A robot's cast upper arm has a round well at the shoulder, through which the screws to the reducer are tightened. It needs a lid that keeps fingers and dirt out and comes off for service.

The well is Ø116. Round it stands a flat machined rim, Ø142 outside, with four M4 threads, 8 mm deep, on a Ø130 circle at 45°. Nothing inside comes near the rim's face. The lid turns with the arm and carries no load, but a student may push on its middle with 100 N, and it should not give by more than 1 mm.

Workshop air, indoors, in plain sight. Quantity: 120 a year.

A flat disc does the whole job, so it is laser cut from 5052 sheet, tumbled and painted.

The push sets the least thickness. At 2 mm, 100 N in the middle of the Ø116 opening bends the disc by about 0.3 mm. A 1 mm sheet would give by about 1.6 mm, even though it stiffens as it dishes, and miss the limit.

The disc is Ø142, flush with the rim, and leaves no step for a finger to catch. Four plain 4.5 mm holes take button-head screws. There is no seal, since only fingers and dirt must stay out.

The model, in FreeCAD:

```python
"""Shoulder cap."""

import math

import FreeCAD as App
import Part
from FreeCAD import Vector

CLEARANCE = {3: 3.4, 4: 4.5, 5: 5.5, 6: 6.6, 8: 9, 10: 11, 12: 14}


def polar(radius, angle):
    return radius * math.cos(math.radians(angle)), radius * math.sin(math.radians(angle))


def on_circle(size, d, count, start=0):
    return size, tuple(polar(d / 2, start + k * 360 / count) for k in range(count))


ARM_LENGTH = 345
ARM_WELLS = ((0, 116, 142, 77), (ARM_LENGTH, 74, 94, 54))  # over the screws: x, opening, rim, height of the rim
CAP_SHEET = 2
CAP_BOLTS = [on_circle(4, (opening + rim) / 2 + 1, 4, 45) for _, opening, rim, _ in ARM_WELLS]

which = 0

cap = Part.makeCylinder(ARM_WELLS[which][2] / 2, CAP_SHEET)
size, spots = CAP_BOLTS[which]
holes = [Part.makeCylinder(CLEARANCE[size] / 2, CAP_SHEET + 2, Vector(x, y, -1)) for x, y in spots]
cap = cap.cut(holes)

result = cap
Part.show(result)
```
